Please design the removable upper side cover of a transport robot; the same piece should fit left and right.

Datum: the cover's outer face, the robot's mid-length and the floor. It fills the side between the end covers, which start at ±486 mm, from a skirt whose top is at 100 mm up to a light band at 312 mm.

- Frame: its face is 2 mm behind the outer face, with M5 threads 291 mm up at −469, 0 and +469.
- Skirt: 4 mm pegs rise from it to 114 mm, 18 mm behind the outer face, at ±140 and ±380.
- Drive wheel, 200 mm in diameter: centred at mid-length, 100 mm up, its face 20 mm behind the outer face.
- Stop-button recesses: 64 x 80 mm at ±413, 262 mm up.
- Control plate, on the left side: 190 x 96 mm at −250, 255 mm up, flush. The right side has a service plate of the same size and height at +250, also flush.

It gets knocks from trolleys, and service staff take it off often. 400 a year.

For quick removal the panel stands on the skirt's pegs and needs only three screws along the top. It is 2 mm 5052 aluminium, which folds without cracking and is light to lift off, laser cut, bent and powder coated.

A 26 mm flange along the bottom stiffens it and carries four slots for the pegs, 5 mm wide and 9 mm long, so lengthwise errors don't matter. At the wheel this flange would reach 6 mm into the tread, so there it is cut back to 14 mm for 108 mm either side of the axle, which leaves 6 mm.

The ends turn in by 22 mm. Their upper inner corners are cut off by 6 mm, so that the panel, once on its pegs, can swing in under the light band. The window for the control plate is 1 mm larger all round. The layout fits either side when the panel is turned end for end.

CAD program (CadQuery, mm):

```python
"""Side panel."""

import cadquery as cq

HALF_W = 420
SEAM_Y = 485
COVER_TOP = 311
SKIN_T, SKIN_FLANGE, PANEL_RETURN = 2, 26, 22
PANEL_Z, PANEL_SCREWS = 100, [(y, 291) for y in (-469, 0, 469)]
FLANGE_X = 402
PANEL_PEG_Y = (-380, -140, 140, 380)
WHEEL_GAP = 108
STOP_Y = 413
RECESS_Z = 262
RECESS = (64, 80)
CONTROL_Y = -250
CONTROL_Z = 255
CONTROL = (190, 96)

bend, relief = 2 * SKIN_T, 3 * SKIN_T

# skin with a return along each side
panel = (
    cq.Workplane("XY", origin=(0, 0, PANEL_Z + relief))
    .moveTo(-PANEL_RETURN, -SEAM_Y)
    .lineTo(-bend, -SEAM_Y)
    .tangentArcPoint((0, -SEAM_Y + bend), relative=False)
    .lineTo(0, SEAM_Y - bend)
    .tangentArcPoint((-bend, SEAM_Y), relative=False)
    .lineTo(-PANEL_RETURN, SEAM_Y)
    .lineTo(-PANEL_RETURN, SEAM_Y - SKIN_T)
    .lineTo(-bend, SEAM_Y - SKIN_T)
    .tangentArcPoint((-SKIN_T, SEAM_Y - bend), relative=False)
    .lineTo(-SKIN_T, -SEAM_Y + bend)
    .tangentArcPoint((-bend, -SEAM_Y + SKIN_T), relative=False)
    .lineTo(-PANEL_RETURN, -SEAM_Y + SKIN_T)
    .close()
    .extrude(COVER_TOP - PANEL_Z - relief)
    .faces(">Z").edges("<X").chamfer(6)  # swings in under the rim
)

# bottom flange
flange = (
    cq.Workplane("XZ")
    .moveTo(-SKIN_FLANGE, PANEL_Z)
    .lineTo(-bend, PANEL_Z)
    .tangentArcPoint((0, PANEL_Z + bend), relative=False)
    .lineTo(0, PANEL_Z + relief)
    .lineTo(-SKIN_T, PANEL_Z + relief)
    .lineTo(-SKIN_T, PANEL_Z + bend)
    .tangentArcPoint((-bend, PANEL_Z + SKIN_T), relative=False)
    .lineTo(-SKIN_FLANGE, PANEL_Z + SKIN_T)
    .close()
    .extrude(SEAM_Y - relief, both=True)
)
panel = panel.union(flange)

# openings in the skin
recesses = (
    cq.Workplane("YZ")
    .pushPoints([(-STOP_Y, RECESS_Z), (STOP_Y, RECESS_Z)])
    .rect(*RECESS)
    .extrude(-SKIN_T)
    .edges("|X").fillet(6)
)
control = (
    cq.Workplane("YZ")
    .moveTo(CONTROL_Y, CONTROL_Z)
    .rect(CONTROL[0] + 2, CONTROL[1] + 2)
    .extrude(-SKIN_T)
    .edges("|X").fillet(5)
)
screws = cq.Workplane("YZ").pushPoints(PANEL_SCREWS).circle(3.3).extrude(-SKIN_T)
panel = panel.cut(recesses).cut(control).cut(screws)

# wheel gap and peg slots in the flange
wheel_gap = (
    cq.Workplane("XY", origin=(0, 0, PANEL_Z))
    .moveTo(-(2 * SKIN_FLANGE + 14) / 2, 0)
    .rect(2 * SKIN_FLANGE - 14, 2 * WHEEL_GAP)
    .extrude(SKIN_T)
    .edges("|Z").fillet(5)
)
pegs = (
    cq.Workplane("XY", origin=(0, 0, PANEL_Z))
    .pushPoints([(FLANGE_X - HALF_W, y) for y in PANEL_PEG_Y])
    .slot2D(4 + 5, 5, 90)
    .extrude(SKIN_T)
)

result = panel.cut(wheel_gap).cut(pegs)
```
